- What it does: the fixed upper seat of a drive wheel's suspension spring in a delivery robot, one for each wheel.
- Datum: the spring's axis, where it meets the seat's underside. All directions follow the wheel's guide.
- Spring: 23 outside, 18.6 inside. A rubber buffer, 16 across with an M5 stud 10 long, hangs from the seat inside it.
- Side frame: a flat face 40.5 inboard of the axis, with two M5 threads 28.5 below the datum, 17 to either side.
- Tyre: its inner face passes 16.5 outboard of the axis.
- Guide carriage: runs along the frame, 25 to one side of the axis.
- Load: 88 N at rest. When a wheel strikes its stop, half of the loaded robot's 70 kg, doubled for shock: 700 N upward.
- Damp, dusty, indoors; 2,000 a year.

The load stands 40.5 mm off the frame, so this is a bracket in bending. An angle from one sheet does it with a single bend. I choose 4 mm S355, laser cut and zinc plated, with a generous inside radius of 7.5 mm for this grade.

At 700 N the lever to the middle of the leg is 38.5 mm. With 48 mm of width that gives 27,000 / 128 = 211 MPa, against a yield of 355. The push presses the top of the leg on to the frame, and the two screws hold its foot.

The 48 mm width leaves 1 mm to the passing carriage. The seat reaches 54 mm from the frame: 2 mm past the spring, and 3 mm short of the tyre. Its outer corners are rounded to 10 mm.

The buffer screws into an M5 thread tapped straight through the sheet. It also centres the spring, so the seat needs no cup.

The part in FreeCAD (millimetres):

```python
"""Spring seat. Its leg lies on the frame at x = 0, and the spring bears on z = 0."""

import math

import FreeCAD as App
import Part
from FreeCAD import Vector

CLEAR = {3: 3.4, 4: 4.5, 5: 5.5, 6: 6.6}  # clearance holes
FRAME_X, FRAME_T = 85, 4  # inner face and thickness of the side frames
FRAME_R = 7.5
WEB_X = FRAME_X + FRAME_T
BUMP = 16
BUMPER_H = 20
BUMPER_THREAD = 5
SLIDER_H = 28
CARRIER_W = 25
CARRIER_H = 40
CARRIER_LOW = -3.5
AXLE_END = WEB_X + SLIDER_H
CARRIER_X = AXLE_END + CARRIER_W / 2
CARRIER_TOP = CARRIER_LOW + CARRIER_H
SPRING_L = 2 * BUMPER_H + BUMP
PERCH_Z, PERCH_W, PERCH_REACH, PERCH_LEG = CARRIER_TOP + SPRING_L, 48, 54, 41  # the spring's upper seat
PERCH_SCREWS = [(y, 64) for y in (-17, 17)]


def holes(points, way, d, depth=12):
    """Through holes, each given by a point in the sheet."""
    way = Vector(*way)
    return [Part.makeCylinder(d / 2, depth, Vector(*at) - way * (depth / 2), way) for at in points]


def bend(center, radius):
    """A quarter arc from the leg up to the seat."""
    s = radius * math.sqrt(0.5)
    return Part.Arc(
        center + Vector(-radius, 0, 0),
        center + Vector(-s, 0, s),
        center + Vector(0, 0, radius),
    ).toShape()


def line(a, b):
    return Part.LineSegment(a, b).toShape()


t, r = FRAME_T, FRAME_R
y0 = -PERCH_W / 2
low = t - PERCH_LEG
center = Vector(r + t, y0, -r)

profile = Part.Wire([
    line(Vector(0, y0, low), Vector(0, y0, -r)),
    bend(center, r + t),
    line(Vector(r + t, y0, t), Vector(PERCH_REACH, y0, t)),
    line(Vector(PERCH_REACH, y0, t), Vector(PERCH_REACH, y0, 0)),
    line(Vector(PERCH_REACH, y0, 0), Vector(r + t, y0, 0)),
    # the inside of the bend, from the seat back down to the leg
    bend(center, r),
    line(Vector(t, y0, -r), Vector(t, y0, low)),
    line(Vector(t, y0, low), Vector(0, y0, low)),
])
seat = Part.Face(profile).extrude(Vector(0, PERCH_W, 0))

# corners of the seat's free end
corners = [e for e in seat.Edges
           if abs(e.CenterOfMass.x - PERCH_REACH) < 0.01 and abs(e.CenterOfMass.y) > PERCH_W / 2 - 0.01]
seat = seat.makeFillet(10, corners)

# corners of the leg's free end
corners = [e for e in seat.Edges
           if abs(e.CenterOfMass.z - low) < 0.01 and abs(e.CenterOfMass.y) > PERCH_W / 2 - 0.01]
seat = seat.makeFillet(3, corners)

seat = seat.cut(
    holes([(0, y, z - PERCH_Z) for y, z in PERCH_SCREWS], (1, 0, 0), CLEAR[5])
    + holes([(CARRIER_X - WEB_X, 0, 0)], (0, 0, 1), BUMPER_THREAD)
)

result = seat
Part.show(result)
```
